- Joins a round air filter to the carburettor of a 25 cc model helicopter engine.
- Datum: the carburettor's outer face on the intake axis, z outward, mm.
- Carburettor: 14 bore. Two M5 cap screws, heads 8.5 across, pass through this part and the carburettor at x ±17. They clamp both to the engine.
- Filter element: a ring 70 outside, 56 inside and 11 long, starting at z 26. A cover outside it, whose shoulder stands at z 37, is held by two M4 screws at y ±17, whose tips reach in to z 2. Each has a 6 mm spacer tube around it, which stands at z 6.
- Foam sleeve inside: 54 outside, from z 11 to 56.
- All air must pass the filter. Dust, gasoline mist, strong vibration.
- 150 a year.

Everything but the four screws is round about one axis, so this is a turned cup in 6061-T6, drilled afterwards. Aluminium stands the gasoline mist and holds the cover's threads.

The floor is 6 mm thick, since it does two jobs. The M5 heads clamp on it, and the M4 cover screws thread into it for 4 mm. The spacer tubes stand on the same floor, so the cover's screws pull against metal and don't crush the foam. Inside, the floor is 44 mm across, which leaves 0.75 mm beside the M5 heads.

The throat is 16 mm, so its edge does not stand in the carburettor's 14 mm bore.

From a 48 mm foot the cup opens to 58 mm, with a wall of 2.5, or 1.5 under the groove at z 19 to 22. Its 53 mm bore squeezes the foam sleeve by 1 mm and holds it. At the rim a 56 mm spigot, 3 long, centres the filter element, and the ring's end rests on the 1 mm shoulder beside it. That is no sure seal: between this shoulder and the cover's the ring has its full 11 mm, so nothing squeezes it. Air that slips past its end must still cross the foam sleeve.

Nothing in the brief sits in the groove outside, so it can be left out.

The part in CadQuery (millimetres):

```python
"""Intake bell."""

import cadquery as cq

LEAD = 0.3
CLEAR = {3: 3.2, 4: 4.2, 5: 5.2, 6: 6.2}
INTAKE_BOLT = 17
FILTER_D = 58
INTAKE_L = 26
INTAKE_FLOOR = 6
FILTER_SCREW_R = 17
INTAKE_GROOVE = (19, 22, 1)
SIDES = (1, -1)

r = FILTER_D / 2
part = (
    cq.Workplane("XZ")
    .polyline([
        (8, 0), (23.5, 0), (24, 0.5), (24, 5), (r, 10), (r, INTAKE_L), (r - 1, INTAKE_L),
        (r - 1, INTAKE_L + 3 - LEAD), (r - 1 - LEAD, INTAKE_L + 3), (r - 2.5, INTAKE_L + 3),
        (r - 2.5, 11), (22, INTAKE_FLOOR + 0.5), (22, INTAKE_FLOOR), (8, INTAKE_FLOOR),
    ])
    .close()
    .revolve(360, (0, 0), (0, 1))
)

start, end, deep = INTAKE_GROOVE
groove = cq.Workplane("XY", origin=(0, 0, start)).circle(r + 1).circle(r - deep).extrude(end - start)

result = (
    part.cut(groove)
    .copyWorkplane(cq.Workplane("XY", origin=(0, 0, INTAKE_FLOOR)))
    .pushPoints([(s * INTAKE_BOLT, 0) for s in SIDES])
    .hole(CLEAR[5], INTAKE_FLOOR)
    .copyWorkplane(cq.Workplane("XY", origin=(0, 0, INTAKE_FLOOR)))
    .pushPoints([(0, s * FILTER_SCREW_R) for s in SIDES])
    .hole(4, INTAKE_FLOOR)
)
```
